Four flexible steel discs, 4.8 mm thick together, carry up to 2,440 N m from an engine's flywheel to an alternator's hub, and this part spreads the force of the bolts that clamp them to the hub. Eight M16 bolts with 10 mm high heads stand on a 175 mm circle; the hub's flange behind the discs is 220 mm across, and its 129.9 mm centring pilot ends level with the discs' front face. In front of that face the flywheel leaves a hollow 25 mm deep and 370 mm across, which turns with the part at 1,500 rpm. One goes into each of 200 sets a year.

Friction between the discs and the hub has to carry the torque: 2,440 / 0.0875 / 8 = 3.5 kN at each bolt, or 23 kN of clamping at a friction of 0.15. Bolt heads alone would press thin discs only in spots, so a ring goes under them. It is laser cut from S355, which gives the heads a harder seat than plain mild steel, and zinc plated.

- **Thickness:** 8 mm bridges the 67 mm from bolt to bolt. With the 10 mm heads it fills 18 of the hollow's 25 mm, so 7 mm stay free.
- **Outside:** 220 mm, like the hub's flange, so the discs are gripped to nearly the same circle on both faces and flex only beyond it.
- **Bore:** 131 mm. If the pilot comes out slightly long, it enters the bore and the plate still bears on the discs.
- **Holes:** 17.5 mm, with over 13 mm of steel both inside and outside them, so the ring presses evenly.

CAD program (build123d, mm):

```python
"""Pressure plate. Clamps the pack of discs to the hub."""

import math
from build123d import *

CLEAR = {3: 3.4, 4: 4.5, 5: 5.5, 6: 6.6, 8: 9, 10: 11, 12: 13.5, 16: 17.5, 20: 22}
UP = (0, 0, 1)
AFT = (1, 0, 0)
FAR = (0, 1, 0)
HUB_CIRCLE = 175
HUB_PILOT = 130
PRESSURE_T = 8
HUB_D = 220
HUB_BOLTS = 8
CUT = Mode.SUBTRACT


def rounds(centres, diameter, bore=0):
    with BuildSketch() as sketch:
        with Locations(*centres):
            Circle(diameter / 2)
            if bore:
                Circle(bore / 2, mode=CUT)
    return sketch.sketch


def polar(radius, degrees, centre=(0, 0)):
    return centre[0] + radius * math.cos(math.radians(degrees)), centre[1] + radius * math.sin(math.radians(degrees))


def circle_of(diameter, count, centre=(0, 0)):
    """Places on a bolt circle, astride the centre line."""
    return [polar(diameter / 2, (k + 0.5) * 360 / count, centre) for k in range(count)]


def prism(axis, sketch, start, end, mode=Mode.ADD):
    plane, way = {"X": (Plane.YZ.offset(start), AFT), "Y": (Plane.XZ.offset(-start), FAR), "Z": (Plane.XY.offset(start), UP)}[axis]
    return extrude(plane * sketch, amount=end - start, dir=way, mode=mode)


def rod(axis, diameter, start, end, centre=(0, 0), bore=0):
    prism(axis, rounds([centre], diameter, bore), start, end)


def holes(axis, centres, diameter, start, end):
    prism(axis, rounds(centres, diameter), start, end, CUT)


with BuildPart() as part:
    rod("X", HUB_D, -PRESSURE_T, 0, bore=HUB_PILOT + 1)
    holes("X", circle_of(HUB_CIRCLE, HUB_BOLTS), CLEAR[16], -PRESSURE_T, 0)

result = part.part
```
